This is the shaft of a small 90 V brushed motor that drives a grinding spindle. Distances in mm are from its coupling end.

| Neighbour | Bore | From–to |
|---|---|---|
| Coupling, set screw at 4.3 | 5 | 0–6.8 |
| Front bearing, inner ring 7.6 outside | 5 | 13.1–17.1 |
| Insulating tube | 6.6 | 18–24 |
| Armature core, pressed on from the rear | 5.985 | 24–68 |
| Insulating tube | 6.0 | 68–73.5 |
| Commutator, bonded | 5.04 | 73.5–82.5 |
| Rear bearing | 4 | 97.5–101.5 |

Each bearing and the core needs a shoulder. The core must never slip at the peak torque of 0.28 N m; assume its solid ring is 12 mm across. The idle speed is 4,000 rpm. We need 1,000 a year.

The core, the commutator and the rear bearing slide on from the rear, so the diameters fall in that direction: a 6.5 mm collar, then 6, 5 and 4 mm. The collar stops the core on one side and the front bearing on the other.

Pressing the core over its full 44 mm would take needless force. It grips only two lands, 6 mm long and 6.0 mm across, with 5.9 mm between them. With 0.015 mm of interference the pressure is about 190 MPa, so the grip is 190 × 226 mm² × 0.1 × 3 mm = 13 N m, far above 0.28.

The coupling end is 4.98 mm, so the bearing passes freely to its 5 mm seat. A flat 7.5 mm long takes the set screw. Twist makes only about 16 MPa there, so plain C45 will do. The shaft is turned close to the collet, its flat milled, and then ground everywhere except the collar.

CAD program (OpenSCAD, mm):

```openscad
// Motor shaft. Its coupling end is at z = -7.5 and z runs to the rear, so a distance from that end is z + 7.5.

$fn = 96;
eps = 0.01;

EDGE = 0.3;  // broken edges and lead-ins
FIT = 0.02;  // comes off the coupling end, so that the front bearing passes
TUBE_L = 79;
B695 = [5, 13, 4];
B684 = [4, 9, 4];
MOTOR_WAVE = [12.6, 10, 0.2, 0.8];
ACCESS_ANGLE = 225;
SHIELD_PROUD = 0.2;
SHIELD_SEAT_Z = 5;
CAP_ROOM_Z = 11;
SHAFT_D = 6;
SHAFT_COLLAR_D = 6.5;
SHAFT_RELIEF_D = 5.9;
SHAFT_LAND_L = 6;
SHAFT_END = -7.5;
SHAFT_FLAT_R = 2;
CORE_Z = 16.5;
CORE_L = 44;
END_TURNS = 5.5;
FRONT_BEARING_Z = SHIELD_SEAT_Z - SHIELD_PROUD + MOTOR_WAVE[3];
REAR_BEARING_Z = TUBE_L + CAP_ROOM_Z;
COMMUTATOR_Z = CORE_Z + CORE_L + END_TURNS;

// An outside diameter from z0 up to z1, with its ends chamfered, as [radius, z] points.
function broken(d, z0, z1, low = EDGE, high = EDGE) = [
    if (low > 0) [d / 2 - low, z0],
    [d / 2, z0 + low],
    [d / 2, z1 - high],
    if (high > 0) [d / 2 - high, z1]
];

// An outside profile, closed along the axis and turned.
module on_axis(profile) {
    rotate_extrude()
        polygon([
            [0, profile[0][1]],
            each profile,
            [0, profile[len(profile) - 1][1]]
        ]);
}

SHAFT_STEPS = [  // diameter, from, to
    [B695[0] - FIT, SHAFT_END, FRONT_BEARING_Z],
    [B695[0], FRONT_BEARING_Z, FRONT_BEARING_Z + B695[2]],
    [SHAFT_COLLAR_D, FRONT_BEARING_Z + B695[2], CORE_Z],
    [SHAFT_D, CORE_Z, CORE_Z + SHAFT_LAND_L],
    [SHAFT_RELIEF_D, CORE_Z + SHAFT_LAND_L, CORE_Z + CORE_L - SHAFT_LAND_L],
    [SHAFT_D, CORE_Z + CORE_L - SHAFT_LAND_L, CORE_Z + CORE_L],
    [SHAFT_RELIEF_D, CORE_Z + CORE_L, COMMUTATOR_Z],
    [B695[0], COMMUTATOR_Z, REAR_BEARING_Z],
    [B684[0], REAR_BEARING_Z, REAR_BEARING_Z + B684[2]]
];
LAST = len(SHAFT_STEPS) - 1;
SHAFT_OUTSIDE = [
    for (i = [0 : LAST])
        each broken(SHAFT_STEPS[i][0], SHAFT_STEPS[i][1], SHAFT_STEPS[i][2],
                    low = i == 0 ? EDGE : 0, high = i == LAST ? EDGE : 0)
];

module shaft() {
    difference() {
        on_axis(SHAFT_OUTSIDE);
        // flat at the coupling end
        rotate([0, 0, ACCESS_ANGLE])
            translate([SHAFT_FLAT_R, -SHAFT_D / 2, SHAFT_END - eps])
                cube([SHAFT_D, SHAFT_D, -SHAFT_END + eps]);
    }
}

shaft();
```
